Fixed on top of a scrubber's brush, this part couples it to the drive hub by a push and a twist.

- Hub body: 42 mm diameter.
- Three hub lugs, evenly spaced, each 50° long and reaching radius 34. On each, a driving stop takes the first 10° and a raised lip the last 9°; this part must settle between the two.
- Hub wings above reach radius 44 and press down with 250 N in all. Between wings and lips there is a slot 3.1 mm high to twist through.
- Brush block: a flat floor in a round pocket of 126 mm diameter, open inside radius 40, with three bosses for 4.2 mm tapping screws at radius 53, evenly spaced.
- Torque up to 27 N m.
- Wetted by detergent at every use.
- 1,500 a year, plus spare brushes.

Everything the hub needs can be had from one flat plate, so there is nothing to bend or machine. It is laser cut from 2.5 mm S235, deburred and zinc plated. Cutting needs no press tool, and the thickness leaves 0.6 mm in the 3.1 mm slot for plating and flatness.

The free length on each lug is 50 - 10 - 9 = 31°. Three tongues of 28° fit there, and the gaps between them take the remaining 92° each. A 50° lug finds such a gap easily without looking.

The gaps reach radius 35.5, which clears the lugs by 1.5 mm. The 44 mm hole clears the hub's body by 1 mm.

At 27 N m each tongue takes about 320 N at radius 28. Its root is 17 mm wide, and the bending stress about 20 MPa.

The outside is 124 mm, loose in the pocket, and three 4.8 mm holes take the screws.

CAD program (CadQuery, mm):

```python
"""Clutch plate."""

from math import cos, radians, sin
import cadquery as cq

STOP_ARC = 10
CLUTCH_T = 2.5
CLUTCH_R = 62
TONGUE_R = 22
GAP_R = 35.5
GAP_ARC = 92
CLUTCH_SCREWS = [(53, 120 * k) for k in range(3)]


def polar(r, angle):
    return r * cos(radians(angle)), r * sin(radians(angle))


def sector(r, start, arc, length):
    return (
        cq.Workplane("XY")
        .lineTo(*polar(r, start))
        .threePointArc(polar(r, start + arc / 2), polar(r, start + arc))
        .close()
        .extrude(length)
    )


plate = cq.Workplane("XY").circle(CLUTCH_R).circle(TONGUE_R).extrude(CLUTCH_T)
for at in (0, 120, 240):
    plate = plate.cut(sector(GAP_R, at + STOP_ARC - GAP_ARC, GAP_ARC, CLUTCH_T))
plate = (
    plate.faces(">Z")
    .workplane(origin=(0, 0, CLUTCH_T))
    .pushPoints([polar(r, angle) for r, angle in CLUTCH_SCREWS])
    .hole(2 * 2.4)
)

result = plate
```
